- Closes the drive end of a belt-driven linear axis and carries the drive behind it. Heights are from the base's underside, widths from its middle.
- Base: U section, 140 mm wide, with M4 threads 14 mm deep in its end at ±63, heights 8 and 47.5.
- Drive housing: bolts on from behind. Four M5 screws reach 11 mm past its front face at ±29, heights 5.8 and 50.8.
- A side housing, from 36 mm left outwards, starts only 1.5 mm behind that front face.
- Main belt: 25 mm wide, its loop 40.5 mm high about height 28.3, passes through.
- Two buffers, 20 mm across with M6 x 10 studs, face the carriage at ±45, height 47. The pair takes an estimated 50 J over 15 mm.
- A sealing strip at height 62 ends 6 mm behind the base. Its clamp has three M3 screws, 36 mm apart, 8 mm behind the base.
- Belt pull: 1,200 N at rest, 1,800 N at peak.
- Paper dust; 500 a year.

Everything at this end meets in one flat piece, so I mill it from 6061 plate and anodise it. At 500 a year a casting would need a tool and still have its faces machined.

The plate is 12 mm thick. That gives the drive's M5 screws their full 11 mm of thread and holds the 10 mm buffer studs.

The corner screws go in from behind, where the side housing leaves 1.5 mm. An M4 head is 4 mm high, so the counterbores are 4.5 mm deep.

The window is 30 x 45 mm, which leaves 2.5 mm beside the belt's loop and about 2.3 mm above and below, but only 1.1 mm at the rounded corners, where the belt's edges pass. Belt pull presses the housing against the plate, so it does not load the long screws.

The buffers stop the carriage with a mean of 50 / 0.015 = 3,300 N, to be tested. They sit 18 mm inward of the upper corner screws, a short lever.

The top edge lies at 62 mm, so the strip runs straight onto it. The clamp's threads stand behind the strip's end, and the strip needs no holes.

The model, in build123d:

```python
"""Drive plate. The solid's y = 0 lies at mid-thickness, 6 mm behind the base's end."""

import math
from dataclasses import dataclass
from build123d import *

UP = (0, 0, 1)
FRONT = (0, -1, 0)
REAR = (0, 1, 0)
HANGS = (Align.CENTER, Align.CENTER, Align.MAX)
PITCH = {3: 0.5, 4: 0.7, 5: 0.8, 6: 1}


@dataclass
class Holes:
    """Like holes in the face that looks along `way`. A blind thread's core goes three pitches deeper, or on as a passage."""
    way: tuple
    at: list
    d: float
    depth: float
    kind: str = "drill"  # or tap, ream
    blind: bool = False
    bore: tuple = (0, 0)  # counterbore: diameter, depth
    sink: float = 0
    passage: float = 0  # depth from the face


def pm(half, middle=0):
    return [middle - half, middle + half]


def row(count, step, middle=0):
    return [middle + (k - (count - 1) / 2) * step for k in range(count)]


def grid(*axes):
    xs, ys, zs = (a if isinstance(a, list) else [a] for a in axes)
    return [(x, y, z) for x in xs for y in ys for z in zs]


HALF = 70
BODY_R = 5
REAR_Y = 345
DRIVE_Y = 402.5
AXIS_Z = 28.3
STRIP_Z = 62
END_COVER_Z = 0.8
PLATE_T = 12
WINDOW = (30, 45, 5.5)
STRIP_CLAMP, STRIP_BOLT_Y = (11, 1.5), 2  # the screws stand behind the strip's end
BUFFER_X = 45
BUFFER_Z = 47
BUFFER_STUD = (6, 10)
HOUSING_Y = (REAR_Y + PLATE_T - DRIVE_Y, 33.5)
CORNER_XS = pm(63)
CORNER_ZS = [8, 47.5]
STRIP_BOLTS = Holes(UP, grid(row(3, 36), STRIP_BOLT_Y, STRIP_CLAMP[1]), 3.4, STRIP_CLAMP[1])
STRIP_TAPS = [Holes(UP, [(x, s * y, STRIP_Z) for x, y, _ in STRIP_BOLTS.at], 3, 7, "tap", True) for s in pm(1)]
POST_BOLTS = Holes(FRONT, grid(pm(BUFFER_X), -PLATE_T / 2, BUFFER_Z), 5.5, PLATE_T)
DRIVE_BOLTS = Holes(REAR, grid(CORNER_XS, PLATE_T / 2, CORNER_ZS), 4.5, PLATE_T, bore=(8, 4.5))
HOUSING_BOLTS = Holes(REAR, grid(pm(29), HOUSING_Y[1], pm(22.5)), 5.5, (HOUSING_Y[1] - HOUSING_Y[0]) / 2)  # the whole drive comes off by these
BUFFER_TAPS = Holes(FRONT, POST_BOLTS.at, BUFFER_STUD[0], PLATE_T, "tap")
DRIVE_PLATE_HOLES = [DRIVE_BOLTS, BUFFER_TAPS, STRIP_TAPS[1], Holes(FRONT, [(x, -PLATE_T / 2, z + AXIS_Z) for x, _, z in HOUSING_BOLTS.at], 5, PLATE_T, "tap")]


def drill(*groups):
    for h in groups:
        with Locations(*[Plane(p, z_dir=h.way) for p in h.at]):
            Cylinder(h.d / 2, h.depth, align=HANGS, mode=Mode.SUBTRACT)
            if h.blind:
                core, more = {"tap": (h.d - PITCH.get(h.d, 0), 3 * PITCH.get(h.d, 0)), "ream": (h.d - 0.2, 1), "drill": (h.d, 0)}[h.kind]
                deep = h.passage or h.depth + more
                Cylinder(core / 2, deep, align=HANGS, mode=Mode.SUBTRACT)
                with Locations((0, 0, -deep)):
                    Cone(0, core / 2, 0.3 * core, align=HANGS, mode=Mode.SUBTRACT)
            if h.bore[0]:
                Cylinder(h.bore[0] / 2, h.bore[1], align=HANGS, mode=Mode.SUBTRACT)
            if h.sink:
                Cone(h.d / 2, h.sink - h.d / 2, h.sink - h.d, mode=Mode.SUBTRACT)


def panel(us, vs, radius=0, mode=Mode.ADD):
    size = abs(us[1] - us[0]), abs(vs[1] - vs[0])
    with Locations((sum(us) / 2, sum(vs) / 2)):
        RectangleRounded(*size, radius, mode=mode) if radius else Rectangle(*size, mode=mode)


def corners(sketch, *points):
    return [v for v in sketch.vertices() if any(math.dist((abs(v.X), v.Y), p) < 0.01 for p in points)]


def body_outline(half, bottom, top, radius, bevel):
    with BuildSketch() as outline:
        panel(pm(half), (bottom, top))
        fillet(corners(outline, (half, top)), radius)
        chamfer(corners(outline, (half, bottom)), bevel)
    return outline.sketch


with BuildPart() as plate:
    with BuildSketch(Plane.XZ):
        add(body_outline(HALF, END_COVER_Z, STRIP_Z, BODY_R - 1, 2))
        with Locations((0, AXIS_Z)):
            RectangleRounded(*WINDOW, mode=Mode.SUBTRACT)
    extrude(amount=PLATE_T / 2, both=True)
    drill(*DRIVE_PLATE_HOLES)

result = plate.part
```
